A robot carries a belt-driven grinding spindle. This piece holds its bearings, and counts against the robot's payload.

Levels run along the spindle's axis from the middle of the base plate, positive toward the pulley:

- Base plate, 220 x 380 mm, its face 120 mm from the axis: four M12 screws on 170 x 324 mm.
- Six M10 heads in that plate, 92 mm to either side at −60, 0 and 60, must be reached through the finished piece.
- Bearings 7009 (45 x 75 x 16) in pairs: −190 to −158, clamped by a cap with a 5 mm spigot; 188 to 220, free to slide 0.6 mm each way.
- Nose cap at −195: six M6 on a 116 circle.
- Motor bracket at 230: twelve M8 on a 178 circle, carrying about 40 kg.
- Belt pull 0.8 kN at 342; wheel force 0.3 kN at −443.
- 2,900 rpm, grit. 300 a year.

The piece is a stiff tube on two feet. Sand-cast A356 suits it: iron would weigh about 2.6 times as much, all of it lost to the payload, and one core makes the whole inside.

The barrel is 164 mm across with a 10 mm wall. It closes in at both ends to 66 mm, which leaves metal for the 75 mm bearing seats. The nose seat stops at −158, where the cap clamps its pair. The rear seat is bored 0.6 mm deeper than the bearings reach, so they can slide as spindle and housing warm.

At the rear a 200 mm flange takes the motor bracket. The nose is 168 mm across, enough for the cap's six threads.

Two saddles, about 218 x 54 mm at their feet after draft, stand 324 mm apart on the base plate. On this side only they are milled, not the full length. Thin rails join them on either side, and 19 mm holes through these let a key reach the plate's six M10 screws.

The part in CadQuery (millimetres):

```python
"""Spindle housing."""

import cadquery as cq

PITCH = {6: 1, 12: 1.75}
TAP_DRILL = {6: 5, 12: 10.2}
LEAD_IN = 0.5
DRAFT = 1.2
DRILL_POINT = 0.3  # of the diameter, at 118 degrees

BEARINGS = {"7009": (45, 75, 16)}
ADAPTER_LENGTH = 203
BLOCK, BASE_PLATE_THICK = (220, 380, 55), 30
SADDLE_LEVEL, SADDLE_PITCH = ADAPTER_LENGTH + BLOCK[2] + BASE_PLATE_THICK, 324
SPINDLE_LEVEL = 408
HOUSING_ENDS = (-195, 230)
SPINDLE_SHOULDERS = (-158, 188)


def turned(profile):
    """A profile of (radius, level) revolved about Z."""
    return cq.Workplane("XZ").polyline(profile).close().revolve(360, (0, 0, 0), (0, 1, 0))


def bore(d, mouth, floor):
    """A machined seat with a lead-in at its mouth."""
    inward = LEAD_IN if floor > mouth else -LEAD_IN
    return turned([(0, mouth), (d / 2 + LEAD_IN, mouth), (d / 2, mouth + inward), (d / 2, floor), (0, floor)])


def tapped(size, depth):
    """A blind tapped hole, down from the origin."""
    r, core = size / 2, TAP_DRILL[size] / 2
    deep = depth + 2.5 * PITCH[size]
    return turned([(0, 0), (r, 0), (r, -depth), (core, -depth), (core, -deep), (0, -deep - 2 * core * DRILL_POINT)]).val()


SADDLE_Y = SPINDLE_LEVEL - SADDLE_LEVEL
FLOAT = 0.6  # the rear bearings slide as the spindle warms

nose, tail = HOUSING_ENDS
housing = turned([
    (0, nose), (84, nose), (84, -100), (92, -97), (92, -77), (82, -73), (82, 102), (92, 106),
    (92, 122), (84, 125), (84, tail - 17), (100, tail - 15), (100, tail), (0, tail),
])

saddle = cq.Sketch().rect(BLOCK[0], 56).vertices().fillet(4)
for side in (-1, 1):
    housing = housing.union(
        cq.Workplane(cq.Plane((0, 66, side * SADDLE_PITCH / 2), (1, 0, 0), (0, 1, 0)))
        .placeSketch(saddle)
        .extrude(SADDLE_Y - 66, taper=DRAFT)
    )

rail = (
    cq.Workplane("XY")
    .moveTo(20, 68)
    .lineTo(104, 68)
    .tangentArcPoint((108, 72), relative=False)
    .lineTo(108, SADDLE_Y - 4)
    .lineTo(102, SADDLE_Y - 4)
    .lineTo(102, 76)
    .lineTo(20, 76)
    .close()
    .extrude(SADDLE_PITCH / 2, both=True)
)
housing = housing.union(rail).union(rail.mirror("YZ"))

# the base plate's screws pass here
housing = housing.cut(
    cq.Workplane("XZ", origin=(0, 60, 0)).rarray(184, 60, 2, 3).circle(19 / 2).extrude(-(SADDLE_Y - 60))
)

cavity = (
    turned([(0, nose), (33, nose), (33, -146), (72, -116), (72, 140), (33, 174), (33, tail), (0, tail)])
    .edges("%CIRCLE")
    .edges(cq.selectors.RadiusNthSelector(-1))
    .fillet(10)
)
housing = (
    housing.cut(cavity)
    .cut(bore(BEARINGS["7009"][1], nose, SPINDLE_SHOULDERS[0]))
    .cut(bore(BEARINGS["7009"][1], tail, SPINDLE_SHOULDERS[1] - FLOAT))
)

cap_hole = tapped(6, 14)
cap_holes = (
    cq.Workplane(cq.Plane((0, 0, nose), (1, 0, 0), (0, 0, -1)))
    .polarArray(116 / 2, 0, 360, 6)
    .eachpoint(lambda loc: cap_hole.moved(loc), True)
)
housing_holes = (
    cq.Workplane("XY", origin=(0, 0, tail))
    .polarArray(178 / 2, 15, 360, 12)
    .circle(8 / 2)
    .extrude(-17)
)
saddle_hole = tapped(12, 25)
saddle_holes = (
    cq.Workplane(cq.Plane((0, SADDLE_Y, 0), (1, 0, 0), (0, 1, 0)))
    .rarray(170, SADDLE_PITCH, 2, 2)
    .eachpoint(lambda loc: saddle_hole.moved(loc), True)
)

result = housing.cut(cap_holes).cut(housing_holes).cut(saddle_holes)
```
